Customers fix their load to an electric cylinder by an M20 x 1.5 male thread, 30 mm long, and this fitting provides it at the end of the hollow push rod. It passes on 4,058 N of push or pull, and must be held by an open spanner while the load is tightened. The rod's front face is the datum: behind it are a 28.5 mm locating bore 8 mm deep and an M28 x 1.5 thread down to 39 mm, and the face itself is 34 mm across. An M4 set screw comes in from the side 4 mm behind the face. With the rod forced hard back, the end of a rotating screw comes within 37 mm of the same face and must never be touched. The unit works among dust and chips; 1,000 are wanted a year.

All the diameters share one axis, so the fitting is turned from C45 bar and blackened. Two flats 30 mm apart are then milled on its collar for the spanner.

The collar is 34 mm across, matching the rod's face, and 10 mm high. Push goes through it straight into that face, and only pull loads the inner thread.

The shank is 36 mm long, which leaves 1 mm to the rotating screw in the worst overrun. Its first 7 mm is a 28.46 mm pilot that centres the fitting in the rod. The set screw presses on this plain band, so it cannot damage a thread.

Both threads end in 3 mm reliefs. The smallest section is the 17.7 mm neck under the M20 thread: 4,058 / 246 mm² = 16.5 MPa. Chamfers of 1 mm start both threads.

CAD program (build123d, mm):

```python
"""Rod end. Stands on the underside of its collar."""

from build123d import *

LEAD_IN = 0.5
RELIEF = 3
RELIEF_UNDER = 2.3
ROD_END_D, ROD_END_LENGTH = 20, 30  # M20 x 1.5
COLLAR_D = 34
COLLAR_HEIGHT = 10
COLLAR_FLATS = 30
SHANK_THREAD_D, SHANK_LENGTH, SHANK_PILOT_D, SHANK_PILOT = 28, 36, 28.46, 7  # the shank stays clear of the rotating screw's end even with the rod forced hard back
DOWN = (Align.CENTER, Align.CENTER, Align.MAX)


def beside(angle, radius, z, offset=0):
    """On a face that looks outward at that angle about z."""
    return Rot(0, 0, angle) * Pos(radius, offset, z) * Rot(0, 90, 0)


def half_section(points):
    """The sketch of a turned piece from its (diameter, z) corners."""
    with BuildSketch(Plane.XZ) as sketch:
        with BuildLine():
            Polyline([(d / 2, z) for d, z in points], close=True)
        make_face()
    return sketch.sketch


def rims(part, *circles):
    """The round edges about the z axis that have these (diameter, z)."""
    round_edges = part.edges().filter_by(GeomType.CIRCLE)
    return [e for e in round_edges for d, z in circles if abs(2 * e.radius - d) < 1e-3 and (e.arc_center - Vector(0, 0, z)).length < 1e-3]


top, neck, shank_neck = COLLAR_HEIGHT + ROD_END_LENGTH, ROD_END_D - RELIEF_UNDER, SHANK_THREAD_D - RELIEF_UNDER
shank = [(0, -SHANK_LENGTH), (SHANK_THREAD_D, -SHANK_LENGTH), (SHANK_THREAD_D, -SHANK_PILOT - RELIEF), (shank_neck, -SHANK_PILOT - RELIEF), (shank_neck, -SHANK_PILOT), (SHANK_PILOT_D, -SHANK_PILOT), (SHANK_PILOT_D, 0)]
stud = [(COLLAR_D, 0), (COLLAR_D, COLLAR_HEIGHT), (neck, COLLAR_HEIGHT), (neck, COLLAR_HEIGHT + RELIEF), (ROD_END_D, COLLAR_HEIGHT + RELIEF), (ROD_END_D, top), (0, top)]
with BuildPart() as part:
    revolve(half_section(shank + stud), Axis.Z)
    chamfer(rims(part, (SHANK_THREAD_D, -SHANK_LENGTH), (ROD_END_D, top)), 2 * LEAD_IN)
    chamfer(rims(part, (COLLAR_D, COLLAR_HEIGHT)), LEAD_IN)
    with Locations(beside(0, COLLAR_D, 0), beside(180, COLLAR_D, 0)):
        Box(2 * top, COLLAR_D, COLLAR_D - COLLAR_FLATS / 2, align=DOWN, mode=Mode.SUBTRACT)

result = part.part
```
